A torch cleaning station on a robot carriage drops spatter and dust, which must be kept together at its foot.

Datum: the centre of the stand's column, on top of its foot plate.

1. The column is 80 mm in x and 200 mm in y, and can be welded to. The foot plate runs from x = −165 to 46 and y = −128 to 128.
2. The reamer works at x = −98, y = 0, about 500 mm up. Its housing, 128 mm wide, starts 135 mm above the foot plate.
3. The foot plate's M8 cap screws, with 13 mm heads, are at x = −150 and 30, y = ±116. They must stay free for a key.
4. Hot spatter falls in. It is brushed or sucked out from above.
5. There is no load apart from the dirt and an occasional knock.
6. 200 a year.

The foot plate is already a floor and the column a rear wall, so only three sides are missing. One strip of 3 mm S235, laser-cut and bent twice into a U, supplies them. Steel takes the hot spatter, and the strip is welded to the stand and powder coated with it.

The legs fit over the column's 200 mm width and overlap its sides by 30 mm, which locates the strip and gives room for the weld. The front wall stands at x = −143, 45 mm beyond the reamer's centre.

On the outside the U is 206 mm wide. The screw heads start at y = 109.5, so 6 mm stays free beside them for the key.

At 118 mm the wall is as high as is useful. It leaves 17 mm under the reamer's housing, and the dirt is taken out through the 36 mm gaps on either side of it.

The model, in CadQuery:

```python
"""Catch tray."""

import cadquery as cq

GAUGE_11 = 3.04
RADIUS = 4
BACK, FRONT = -143, -10
WIDTH, HEIGHT = 200, 118

outside = (
    cq.Workplane("XY", origin=(BACK - GAUGE_11 / 2, 0, 0))
    .box(FRONT - BACK + GAUGE_11 / 2, WIDTH + 2 * GAUGE_11, HEIGHT, centered=(False, True, False))
    .edges("|Z and <X")
    .fillet(RADIUS + GAUGE_11)
)

inside = (
    cq.Workplane("XY", origin=(BACK + GAUGE_11 / 2, 0, 0))
    .box(FRONT - BACK - GAUGE_11 / 2, WIDTH, HEIGHT, centered=(False, True, False))
    .edges("|Z and <X")
    .fillet(RADIUS)
)

result = outside.cut(inside)
```
